A robot arm's foot is open underneath, for wiring, and needs a lid. The opening has a recess 158 mm across and 3.5 mm deep, with four M3 threads spaced evenly on a 148 mm circle. The foot stands flat on a machined pad, so neither lid nor fastenings may stand out of the recess. The lid carries no load except a hand during wiring, keeps fingers and loose wires apart, and comes off for service. Yearly need: 4,000.

A flat disc is enough. It is cut by laser from 3 mm 5052 sheet, which needs no die, and then drilled and countersunk.

At 157 mm across it has 0.5 mm of play all round, so it drops in by hand. Its 3 mm lie 0.5 mm below the foot's face, and the pad never touches it. The thickness also suits the screws: an M3 countersink 6.7 mm wide goes about 1.7 mm deep and leaves 1.3 mm of straight hole under it. Thinner sheet of 1.5 mm would be cut right through by the countersink.

The four holes are evenly spaced, so the disc fits in any of four positions.

The part in build123d (millimetres):

```python
"""Base cover, drawn upside down: z = 0 lies on the recess's floor, and the countersunk face, on top here, looks down in use."""

import math
from build123d import *

CLEAR = {2: 2.4, 3: 3.4, 4: 4.5, 5: 5.5, 6: 6.6, 8: 8.5}
SUNK_HEAD = 2.24  # ISO 10642, times the thread
COVER_R, COVER, COVER_HOLES_R, COVER_ANGLES = 79, 3, 74, (20, 110, 200, 290)
UP = (Align.CENTER, Align.CENTER, Align.MIN)


def polar(r, angle, z=0):
    return (r * math.cos(math.radians(angle)), r * math.sin(math.radians(angle)), z)


with BuildPart() as cover:
    Cylinder(COVER_R - 0.5, COVER, align=UP)
    with Locations(*[polar(COVER_HOLES_R, -a, COVER) for a in COVER_ANGLES]):
        CounterSinkHole(CLEAR[3] / 2, SUNK_HEAD * 3 / 2, counter_sink_angle=90)

result = cover.part
```
